Please design the spacers that a label applicator rests on when it is closed against its printer. There are two per unit, so 300 a year, both alike.

Each stands on a flat aluminium plate and meets a flat steel seat on the printer 3.5 mm above it. An M4 countersunk screw goes through the middle into the plate or the bar beneath, and its head must not touch the printer. The nearest neighbour, a strip 5 mm high, stands 7.5 mm from one screw's centre.

A hard landing presses up to 100 N onto one spacer. The unit is opened and closed often, so the height must not wear or settle. The air is dry.

The height of 3.5 mm is what matters here, and a lathe holds it well between two faced ends. I turn the spacer from stainless 303 bar, because paint or plating would wear off and change the height.

With a neighbour 7.5 mm from the centre, a diameter of 14 mm leaves 0.5 mm. The countersink for the M4 head is 9.4 mm wide at the top. Between it and the 0.4 mm edge chamfer, about 67 mm² remain to bear on the printer: 100 N gives 1.5 MPa.

Flush is not enough: in a countersink only 9 mm wide, a head of full size, 8.96 mm, has no clearance to the printer's flat seat and can touch it. The 9.4 mm sink the head by at least 0.2 mm. The countersink goes 2.45 mm deep, and about 1 mm of straight hole remains beneath it. The chamfer on the printer's side lets the seat slide on without catching.

CAD program (FreeCAD, mm):

```python
"""Seating washer."""

import FreeCAD as App
import Part
from FreeCAD import Vector

DOWN = Vector(0, 0, -1)
CLEAR = {2: 2.4, 2.5: 2.9, 3: 3.4, 4: 4.5, 5: 5.5, 6: 6.6}
WASHER_D = 14
WASHER_T = 3.5
SINK_D = 9.4  # sinks a full-size M4 head, 8.96 wide, 0.2 below the printer's seat


def countersink(shape, point, way, m, depth, d):
    size = (d - CLEAR[m]) / 2
    hole = Part.makeCylinder(CLEAR[m] / 2, depth, point, way)
    lead_in = Part.makeCone(CLEAR[m] / 2 + size, CLEAR[m] / 2, size, point, way)
    return shape.cut(hole).cut(lead_in)


r = WASHER_D / 2
washer = Part.makeCylinder(r, WASHER_T)
top_rim = [e for e in washer.Edges if e.CenterOfMass.z > WASHER_T - 0.01]
washer = washer.makeChamfer(0.4, top_rim)
washer = countersink(washer, Vector(0, 0, WASHER_T), DOWN, 4, WASHER_T, d=SINK_D)

result = washer
Part.show(result)
```
